We need the elastic knuckle of a prosthetic hand: it joins a digit to the palm, bends 80°, and straightens the digit when the cord slackens. Five a hand, 250 a year.

From the knuckle's centre, with Y toward the digit:
- Digit: a round seat of 5.7 mm, centred at Y7.5 and 13.5 mm long, entered from the side past a ramped catch 0.8 mm high. A 2.4 mm slot leads to it from Y4.
- Palm: a pocket 4.2 mm high and 13.5 mm wide, from Y−4 to Y−11. A 2.2 mm screw crosses it at X4.3, Y−7.5; on one finger it is at X−4.3, and the same piece must serve.

The cord runs 7.2 to 10 mm below the centre, depending on the digit, and pulls up to 59 N. No more than 11 N of that may go into bending all the digit's joints. Assembly is by hand, with soap. Dry rooms, 0 to 40 °C.

Bending and springing back in one piece calls for an elastomer: TPU of 95 Shore A. The profile is constant across its 13 mm width, which suits a simple mould; a sliding pin cores the screw hole.

The web is 2.4 mm thick and free over 8 mm. At 80° its skin stretches by 1.2 × 1.40 / 8 = 21 %, which the material bears. Whether the pull stays under 11 N is to be tested, with the cord at 7.2 mm, where it takes the most.

On the digit's side the web ends in a 5.8 mm bead, 0.1 mm over its seat. To pass the catch it must flatten by 0.9 mm, so it has a 3 mm hollow; behind the catch it springs out again.

On the palm's side a tongue 4 mm thick and 7 mm long slips into the pocket with 0.2 mm of play, helped by 1 mm chamfers. Its 2.3 mm hole takes the screw. The profile is symmetrical about the web, so turning the piece over moves the hole to the other side.

CAD program (FreeCAD, mm):

```python
"""Base hinge."""

import math

import FreeCAD as App
import Part
from FreeCAD import Vector

width = 13
bead = 5.8
core = 3  # the hollow in a bead
reach = 7.5  # from the middle to a bead's centre
web = 2.4
free = 4  # from the middle to where the slot grips the web

HINGE_LEAD_IN = 0.3
TONGUE_T = 4
TONGUE_L = 7
TONGUE_LEAD_IN = 1
KEEPER_AT = (4.3, -7.5)
KEEPER_HOLE = 2.3

# Half of the profile, from the bead along the web to the tongue's tip
bead_start = reach - math.sqrt((bead / 2) ** 2 - (web / 2) ** 2)
tip = -free - TONGUE_L
upper = [
    (bead_start, web / 2),
    (-free, web / 2),
    (-free, TONGUE_T / 2),
    (tip + TONGUE_LEAD_IN, TONGUE_T / 2),
    (tip, TONGUE_T / 2 - TONGUE_LEAD_IN),
]
lower = [(y, -z) for y, z in reversed(upper)]
points = [Vector(-width / 2, y, z) for y, z in upper + lower]
bead_arc = Part.Arc(points[-1], Vector(-width / 2, reach + bead / 2, 0), points[0])
profile = Part.Wire(Part.makePolygon(points).Edges + [bead_arc.toShape()])
piece = Part.Face(profile).extrude(Vector(width, 0, 0))

# The outer edges of both end faces
ends = [e for e in piece.Edges if abs(abs(e.CenterOfMass.x) - width / 2) < 1e-4]
piece = piece.makeChamfer(HINGE_LEAD_IN, ends)

hollow = Part.makeCylinder(core / 2, width + 2, Vector(-width / 2 - 1, reach, 0), Vector(1, 0, 0))
keeper = Part.makeCylinder(KEEPER_HOLE / 2, TONGUE_T + 2, Vector(*KEEPER_AT, -TONGUE_T / 2 - 1))
piece = piece.cut(hollow).cut(keeper)

result = piece
Part.show(result)
```
